Rain must not run along the cable into our plug (IP54). The seal has to suit any round sheath from 8 to 17 mm, and the fitter has no tools and no box of spare sizes.

It sits in the plug's tail, in a bore 24 mm across with a flat floor. Take that floor as datum. The cable runs on into the plug through a hole in its middle, 19.6 mm across. In its outer edge, a ring-shaped groove runs 1.4 mm further in, between radii 10.7 and 12 mm. From the other side, a cap's tube, radii 9.6 to 11.3 mm, comes to rest 2 mm from the floor and needs a steady push back to hold its snap hooks against their edges. The cable's way through the cap is 18.6 mm wide. Pushing a cable in mustn't pull the seal out of place. We need 200,000 a year, one per plug.

One hole can't stretch from 8 to 17 mm and still go on by hand, so the seal is a flat membrane, 1 mm thick, with rings to tear out. Its hole is 7.4 mm as delivered. Grooves that leave 0.3 mm of material let the fitter open it to 9.8 mm for sheaths from 10.5 mm, or to 12.8 mm from 13.5 mm. The worst stretch is then 10.5 over 7.4, or 42 percent.

The rim is 2.5 mm thick and the cap squeezes it to 2 mm, 20 percent. That seals the tail and supplies the push the hooks need. A bead 1.2 mm long drops into the groove in the floor, so a cable dragging on the membrane can't draw the rim inward.

Soft TPE stretches enough and runs on ordinary moulding machines without curing. The mould parts round the rim, clear of the sealing faces.

The model, in build123d:

```python
"""Cable seal. A flat membrane whose inner rings are torn out to suit the cable; a bead locks its rim in the grip"""

from build123d import *

CUT = Mode.SUBTRACT
ENTRY_R = 9.3
TAIL_BORE_R = 12
SEAL_T = 2.5
SEAL_BEAD = 1.2
MEMBRANE_T, TEAR_T, SEAL_BORES = 1, 0.3, (7.4, 9.8, 12.8)  # for sheaths from 8, from 10.5 and from 13.5 to 17


def turned(profile, start=0, arc=360, mode=Mode.ADD, blend=0):
    """Revolves (x, radius) corners about the plug's axis."""
    with BuildSketch(Plane.XZ.rotated((start, 0, 0))) as section:
        Polygon(*profile, align=None)
        if blend:
            fillet(section.vertices(), blend)
    revolve(section.sketch, Axis.X, arc, mode=mode)


rim_r, bead_r, front, back = TAIL_BORE_R - 0.1, TAIL_BORE_R - SEAL_BEAD, (SEAL_T - MEMBRANE_T) / 2, (SEAL_T + MEMBRANE_T) / 2
with BuildPart() as part:
    turned([(front, SEAL_BORES[0] / 2), (front, ENTRY_R), (0, ENTRY_R + 0.5), (0, bead_r), (-SEAL_BEAD, bead_r), (-SEAL_BEAD, rim_r), (SEAL_T, rim_r),
            (SEAL_T, ENTRY_R + 0.3), (back, ENTRY_R), (back, SEAL_BORES[0] / 2)])
    for d in SEAL_BORES[1:]:
        turned([(back, d / 2 - 0.6), (front + TEAR_T, d / 2 - 0.25), (front + TEAR_T, d / 2), (back, d / 2 + 0.1)], mode=CUT)

result = part.part
```
